Each of the three belt drives in a small robot turns round a toothed idler wheel, and we need the fixed axle that carries it. The axle stands in an 8 mm reamed hole through a 6 mm thick aluminium block, whose foot lies flat on a closed floor. The wheel is 18 mm wide and starts 7 mm above that foot. It runs on two ball bearings of 5 x 11 x 5 mm, one at each face, with a loose sleeve between their inner rings. The belt's centre is 16 mm above the foot, and its two strands together pull sideways with up to 210 N. A carriage passes 29 mm above the foot. The wheel must come off for new bearings. Quantity: 900 a year.

The axle is held at one end only, so bending at the root of the 5 mm journal decides the material. The belt pulls 9 mm from there: 210 N x 9 mm = 1,890 N mm, over a section modulus of 12.3 mm³, gives 154 MPa. 42CrMo4 takes that steadily, with a good reserve for the sharp corner.

It is turned from bar, bearing end first, then the seat. The seat is 8.04 mm for the 8 mm hole, a 0.04 mm press fit, with a tapered lead. A 9.5 mm collar, 0.5 mm thick, stops it on the block's top face. Above that a 6.8 mm shoulder ends at 7 mm and touches only the bearing's inner ring, so the wheel turns clear of the block.

A 4 mm groove just past the wheel takes an E-clip, which lets the wheel come off without pressing out the axle. The end stands at 27.1 mm, 1.9 mm below the carriage. The surface is blackened.

The model, in build123d:

```python
"""Idler axle."""

from build123d import *

FLOOR = 6
TENSION_T = 6
IDLER_W, IDLER_L, BEARING = 13, 18, (5, 11, 5)  # ball bearing 685: bore, outside, width
AXLE_COLLAR = IDLER_W - FLOOR
CLIP_GROOVE = AXLE_COLLAR + IDLER_L + 0.1
AXLE_SEAT, AXLE_TIGHT, AXLE_R, GROOVE = 8, 0.04, BEARING[0] / 2, (4, 0.8)  # its seat in the block, its radius in the bearings, and the groove for E-clip DIN 6799 4
AXLE = [(3.7, 0.2), ((AXLE_SEAT + AXLE_TIGHT) / 2, 1), ((AXLE_SEAT + AXLE_TIGHT) / 2, TENSION_T), (4.75, TENSION_T), (4.75, TENSION_T + 0.5), (3.4, TENSION_T + 0.5), (3.4, AXLE_COLLAR),
        (AXLE_R, AXLE_COLLAR), (AXLE_R, CLIP_GROOVE + 1.7), (2.2, CLIP_GROOVE + 2)]
CUT = Mode.SUBTRACT


def outline(*corners):
    """A face through corners (a, b) or (a, b, radius)."""
    with BuildSketch() as face:
        Polygon(*[c[:2] for c in corners], align=None)
        for a, b, radius in (c for c in corners if len(c) == 3):
            fillet(face.vertices().sort_by_distance((a, b, 0))[0], radius)
    return face.sketch


def turned(*profile, mode=Mode.ADD):
    """A body of revolution about z through (radius, z)."""
    revolve(Plane.XZ * outline(*profile), Axis.Z, mode=mode)


with BuildPart() as axle:
    turned((0, AXLE[0][1]), *AXLE, (0, AXLE[-1][1]))
    turned((GROOVE[0] / 2, CLIP_GROOVE), (3, CLIP_GROOVE), (3, CLIP_GROOVE + GROOVE[1]), (GROOVE[0] / 2, CLIP_GROOVE + GROOVE[1]), mode=CUT)

result = axle.part
```
